This is the front end block of a towed lamp unit for curing sewer liners. It ties the unit's frame together and houses the lamp wiring. Datum: rear face and unit axis.

- Three frame tubes enter from the rear on a 40 mm radius, 120° apart. Each has a 16.48 pilot for 7 mm, then an M16 × 1 thread that ends at 23. Cables come through their bores.
- A 32 × 9 bearing on the axis, at the rear, must float endways.
- A front cover is held by three M5 screws on a 58 mm radius, in line with the tubes, and must seal.
- Inside: three terminal blocks, 42 × 18 × 14 high, each on two M3 screws 20 mm apart, and a central M4 earth screw.
- Six lamp leads and up to three sensor leads leave sideways through M12 × 1.5 glands.
- A rope eye with an M8 × 10 shank and a 25 mm base pulls at one side. Tow load 2 kN.
- Wet, 0.5 bar outside. 40 a year.

Three tubes, three blocks and three groups of leads suggest a triangle with round corners, 68 mm to the corners and 44 to the flats. The tubes and cover screws sit in the corners, and each flat takes three glands.

It is milled from an aluminium block, from both ends and, for the glands and the rope eye, from the sides. This needs no tooling. It is then anodised. Anodising insulates, so the earth screw's thread and a 10 mm circle round it are masked and stay bare. The rear floor is 24 mm thick, so the tube threads engage fully. The bearing pocket is 11 deep for a 9 mm ring, which leaves the float.

The wiring room is open to the front. Its walls are 6 mm at the flats and 19 at the corners. That corner metal holds the M5 threads, with the seal groove running inside them. The rope eye has a spot face on one corner, cut 4.5 mm deep, to 63.5 mm from the axis. There it is 25.3 mm wide and carries the eye's whole 25 mm base; a face 1 mm deep would be only 12.5 mm wide, half the base. The M8 thread is milled 10.5 deep in a flat-bottomed hole 12.5 deep, which stops 2 mm short of the room, so no water gets in there. A drill's point would use up those 2 mm.

The model, in FreeCAD:

```python
"""Nose: the front end block. Z runs forward from its rear face."""

import math
import FreeCAD as App
import Part
from FreeCAD import Vector

EDGE = 0.5
PITCH = {2.5: 0.45, 3: 0.5, 4: 0.7, 5: 0.8, 6: 1, 8: 1.25, 10: 1.5}
SPINE_R = 40
SPINE_THREAD = 16
SPINE_PILOT = 16.5
PILOT_NOSE = 7
BEARING_D = 32
NOSE_R, NOSE_CORNER, NOSE_LONG, COVER_SCREW_R = 48, 20, 90, 58
NOSE_FLOOR, ROOM_R, ROOM_CORNER, BEARING_POCKET = 24, 22, 27, 11
CORD_OUT = 3
CORD_WIDE = 2.8
CORD_DEEP = 1.5
GLANDS = ((-13, 50), (13, 50), (0, 70))  # sideways on a flat, and forward
ROPE_ANGLE = 330
ROPE_AT = 36
ROPE_FACE = 63.5  # deep enough in the round corner to be as wide as the eye's base
ROPE_THREAD, ROPE_HOLE = 10.5, 12.5
EYE_BASE = 25
TERMINAL_R, TERMINAL_PITCH = 22, 10
EARTH_THREAD = 8
NOSE_FLAT = NOSE_R / 2 + NOSE_CORNER
Z = Vector(0, 0, 1)


def polar(r, angle):
    return r * math.cos(math.radians(angle)), r * math.sin(math.radians(angle))


def turned(angle, x, y, z):
    """A point turned about the Z axis."""
    return App.Rotation(Z, angle).multVec(Vector(x, y, z))


SPINE_ANGLES, FLAT_ANGLES = (90, 210, 330), (30, 150, 270)  # in the XY plane of a piece that lies across the core
SPINE_XY = [polar(SPINE_R, a) for a in SPINE_ANGLES]
TERMINAL_SCREWS = [turned(a - 90, x, TERMINAL_R, NOSE_FLOOR) for a in FLAT_ANGLES for x in (-TERMINAL_PITCH, TERMINAL_PITCH)]  # one block behind each flat of the nose


def triangle(r, corner, z=0):
    """A triangle, point up, with round corners whose centres lie at radius r."""
    arcs = []
    for a in SPINE_ANGLES:
        centre = Vector(*polar(r, a), z)
        arcs.append([centre + Vector(*polar(corner, a + turn), 0) for turn in (-60, 0, 60)])
    edges = []
    for k, points in enumerate(arcs):
        edges.append(Part.Arc(*points).toShape())
        edges.append(Part.LineSegment(points[2], arcs[(k + 1) % 3][0]).toShape())
    return Part.Face(Part.Wire(edges))


def drilled(m, depth):
    """How deep the core hole of a blind thread goes."""
    return depth + 2.5 * PITCH[m]


def tapped_hole(m, depth, place):
    """A blind coarse thread with its core hole, going down from the place."""
    return [Part.makeCylinder(m / 2, depth, place, -Z),
            Part.makeCylinder(round(m - PITCH[m], 1) / 2, drilled(m, depth), place, -Z)]


part = triangle(NOSE_R, NOSE_CORNER).extrude(Z * NOSE_LONG)
part = part.cut(triangle(ROOM_R, ROOM_CORNER, NOSE_FLOOR).extrude(Z * NOSE_LONG))

groove_z = NOSE_LONG - CORD_DEEP
groove = triangle(ROOM_R, ROOM_CORNER + CORD_OUT + CORD_WIDE / 2, groove_z).extrude(Z * CORD_DEEP)
groove = groove.cut(triangle(ROOM_R, ROOM_CORNER + CORD_OUT - CORD_WIDE / 2, groove_z).extrude(Z * CORD_DEEP))
part = part.cut(groove)

bearing = Part.makePolygon([
    Vector(0, 0, 0),
    Vector(BEARING_D / 2 + EDGE, 0, 0),
    Vector(BEARING_D / 2, 0, EDGE),
    Vector(BEARING_D / 2, 0, BEARING_POCKET),
    Vector(0, 0, BEARING_POCKET),
    Vector(0, 0, 0),
])
part = part.cut(Part.Face(bearing).revolve(Vector(0, 0, 0), Z, 360))

holes = []
for x, y in SPINE_XY:
    holes.append(Part.makeCylinder(SPINE_THREAD / 2, NOSE_FLOOR, Vector(x, y, 0)))
    holes.append(Part.makeCylinder(SPINE_PILOT / 2, PILOT_NOSE + 1, Vector(x, y, 0)))
for a in SPINE_ANGLES:
    holes += tapped_hole(5, 12, Vector(*polar(COVER_SCREW_R, a), NOSE_LONG))
for place in TERMINAL_SCREWS:
    holes += tapped_hole(3, 7, place)
holes += tapped_hole(4, EARTH_THREAD, Vector(0, 0, NOSE_FLOOR))
for a in FLAT_ANGLES:
    inward = Vector(*polar(-1, a), 0)
    for side, z in GLANDS:
        holes.append(Part.makeCylinder(6, 8, turned(a, NOSE_FLAT, side, z), inward))

rope, outward = turned(ROPE_ANGLE, ROPE_FACE, 0, ROPE_AT), Vector(*polar(1, ROPE_ANGLE), 0)
holes.append(Part.makeCylinder((EYE_BASE + 1) / 2, 6, rope, outward))
holes.append(Part.makeCylinder(4, ROPE_THREAD, rope, -outward))  # M8, milled
holes.append(Part.makeCylinder(3.4, ROPE_HOLE, rope, -outward))  # its core hole, flat-bottomed to leave 2 mm to the room

for hole in holes:
    part = part.cut(hole)

result = part.removeSplitter()
Part.show(result)
```
